The thin ABS skins of an indoor robot are held to its level metal plates at points 20 mm inside the skin, and this part makes each such point. With the fixing's upright axis as datum, the skin's inner face is 20 mm away and curves in plan to a radius of 531 mm, except at two places on each robot, where it is flat. At some places the part must take a knurled M4 insert, 6.5 mm over the knurl and 8 mm long, at others a 6 mm dowel pin, and at others an M4 screw that passes through with play for adjustment. Somebody leaning on the skin can put 75 N on one point in any direction. 4,200 are needed a year, and one shape should serve all places.

Solvent cement joins ABS to ABS without screws that would show outside, so the lug is ABS too. As a flat block with one hole it can be routed from 8 mm sheet, which suits 4,200 a year and matches the insert's length. A laser would melt and char the edge that is to be cemented, and ABS gives off hydrogen cyanide when it burns.

A single 6.1 mm hole serves all three uses: the knurl bites 0.2 mm a side when set hot, the dowel is glued in, and an M4 screw has about 1 mm of play each way.

The end that meets the skin is cut to its curve with 0.05 mm for cement. A straight end would leave a 0.2 mm gap in the middle, which thin cement doesn't fill. At the two flat places the gap lies at the edges instead, and takes a thicker cement. The block is 30 mm wide. An upward 75 N at 20 mm gives 1.5 N m on the 30 x 8 mm joint, or 4.7 MPa. The free end is rounded and leaves 5 mm of material beyond the hole.

The part in OpenSCAD (millimetres):

```openscad
// Side lug.

$fn = 96;

CROWN_R = 535;
WALL = 3;  // formed ABS
BODY_IN = 1;
INSERT_KNURL = 6.5;
INSERT_BITE = 0.4;
LUG_BORE = INSERT_KNURL - INSERT_BITE;
LUG_W = 30;
LUG_L = 28;
LUG_T = 8;
LUG_REACH = 20;
radius = CROWN_R - BODY_IN - WALL;

module rounded_rectangle(length, width, r) {
    offset(r = r)
        square([length - 2 * r, width - 2 * r], center = true);
}

module block() {
    translate([0, 0, -LUG_T])
        linear_extrude(height = LUG_T)
            difference() {
                intersection() {
                    translate([LUG_REACH, 0])
                        rounded_rectangle(2 * LUG_L, LUG_W, 10);
                    translate([LUG_REACH - radius - 0.05, 0])
                        circle(r = radius, $fn = 1440);
                }
                circle(d = LUG_BORE);
            }
}

block();
```
